The lower, sliding part of a forearm crutch used with an exoskeleton. Twenty a year. Heights are along the crutch from the floor, at its middle setting.

- Upper tube: 19.4 mm bore, lower end at 340 mm. It has 6.2 mm cross holes every 25 mm, from 380 to 555 mm.
- Spring clip with two 6 mm buttons: it sits inside this part and locks it to the upper tube. At the middle setting it uses the hole at 480 mm.
- All eight holes must be usable, with at least 100 mm of overlap at the longest.
- Rubber tip: made for 19 mm tube.
- Force sensor: its 16.2 mm plug is glued into the lower end, which stands at 32 mm.
- Load: 400 N along the crutch, 80 mm ahead of its axis, on a grip up to 944 mm above the floor.
- Indoor use; the wearer carries it, so weight counts.

The rubber tip and the upper tube both call for a 19 mm outside diameter, which leaves 0.2 mm all round for sliding. Drawn 6061-T6 tube with a 1.2 mm wall is a stock size. It only needs sawing and one cross hole drilled in a jig. Its 16.6 mm bore leaves 0.2 mm round the sensor's plug for adhesive.

If this tube ran alone all the way to the grip, it would buckle at π² × 69,000 × 2,670/944² = 2.0 kN, five times the load. The grip's offset also bends it where it enters the upper tube: 400 × 80 × 440/944 = 15 N m, or 53 MPa.

The tube is 528 mm long, from 32 to 560 mm. Its 6.2 mm hole lies 80 mm below the upper end, so at the longest setting 120 mm still sits in the upper tube. The two buttons press on 2 × 6 × 1.2 = 14.4 mm² of wall, which is 28 MPa at 400 N.

The model, in CadQuery:

```python
"""Crutch leg."""

import cadquery as cq

INNER_TUBE = (19, 1.2)
LEG_TUBE = (32, 560)
LEG_PIN = 480

size = INNER_TUBE
span = LEG_TUBE
pins = [LEG_PIN]

part = (
    cq.Workplane("XY")
    .workplane(offset=span[0])
    .circle(size[0] / 2)
    .circle(size[0] / 2 - size[1])
    .extrude(span[1] - span[0])
)
pin_holes = (
    cq.Workplane("YZ")
    .pushPoints([(0, z) for z in pins])
    .circle(6.2 / 2)
    .extrude(size[0], both=True)
)

result = part.cut(pin_holes)
```
